A flat frameless motor drives a planetary reducer, and this shaft joins its magnet ring to the reducer's sun gear. Places are from the reducer's mounting face, plus toward the motor.

- Sun gear: D-bore 6 with its flat 2.5 from the axis, at 8.5 to 15. The planets centre it.
- The reducer's case ends at 15.
- Magnet ring: bore 24, outside 30, at 18 to 29, bonded on. It runs in a stator of bore 30.8.
- One bearing 8 x 16 x 5, at 24 to 29. Its inner ring sits on a fixed stub that enters from the motor's closed end.
- 4500 rpm; 0.25 N m, peak 0.5.
- Closed, greased housing in frost.
- 100 a year.

The bearing has to lie inside the magnet ring, and its inner ring stands still. So the motor end of the shaft is a cup that turns round the bearing: a 15.99 bore, 5 deep, presses on the outer ring. Behind it a 13 mm relief, 2 deep, keeps the turning floor off the fixed inner ring and stub.

Outside, the cup is 23.9 across, which leaves a glue line of 0.05 all round under the magnets. A 1 mm flange at 17 to 18 sets the ring's place and still clears the reducer by 2.

The gear end is a 5.98 pin with one flat, from 9 to 15.5. At the peak it sees about 15 MPa, taking a 5.5 round for the D: 500 / 32.7.

It is turned from stainless 303 in two chuckings, the second in a collet so that cup and pin share an axis. The flat is milled.

The part in build123d (millimetres):

```python
"""Travel rotor shaft."""

from build123d import *

BOSS_H = 17
REDUCER_L = 15
ROTOR_BORE = 24
ROTOR_END = 29
PINION_D, PINION_FLAT = 6, 2.5  # the sun gear's D-bore: across, and its flat from the axis
BEARINGS = {"6802": (15, 24, 5), "6801": (12, 21, 5), "6800": (10, 19, 5), "6903": (17, 30, 7), "688": (8, 16, 5), "625": (5, 16, 5)}
LEAD_IN = 0.4
GLUE = 0.05
LIGHT_PRESS = 0.01


def outline(*corners):
    """A face through corners (u, v) or (u, v, r): r rounds the corner, a negative r chamfers it."""
    face = Face(Wire.make_polygon([c[:2] for c in corners]))
    face = face if face.normal_at().Z > 0 else Face(Wire.make_polygon([c[:2] for c in corners[::-1]]))
    for u, v, *size in corners:
        if size and size[0]:
            corner = [face.vertices().sort_by_distance((u, v, 0))[0]]
            face = face.fillet_2d(size[0], corner) if size[0] > 0 else face.chamfer_2d(-size[0], -size[0], corner)
    return face


def span(u0, u1, v0, v1, r=0):
    return outline((u0, v0, r), (u1, v0, r), (u1, v1, r), (u0, v1, r))


def lathed(*corners):
    """A solid turned about Z from corners (radius, z)."""
    return Solid.revolve(Plane.XZ * outline(*corners), 360, Axis.Z)


def flat_on(flat, z0, z1, sides=(1,)):
    """Mills a flat toward +X, or two, on the shaft being built."""
    for side in sides:
        extrude(Plane.XY.offset(z0) * span(side * flat, side * (flat + 10), -10, 10), z1 - z0, mode=Mode.SUBTRACT)


seat, (_, d, w) = ROTOR_BORE / 2 - GLUE, BEARINGS["688"]
with BuildPart() as shaft:
    add(lathed((0, 9), (PINION_D / 2 - 0.01, 9, -LEAD_IN), (PINION_D / 2 - 0.01, BOSS_H), (seat + 1, BOSS_H), (seat + 1, BOSS_H + 1), (seat, BOSS_H + 1), (seat, ROTOR_END, -0.5),
               ((d - LIGHT_PRESS) / 2, ROTOR_END, -LEAD_IN), ((d - LIGHT_PRESS) / 2, ROTOR_END - w), (6.5, ROTOR_END - w), (6.5, ROTOR_END - w - 2), (0, ROTOR_END - w - 2)))
    flat_on(PINION_FLAT, 9, REDUCER_L + 0.5)

result = shaft.part
```
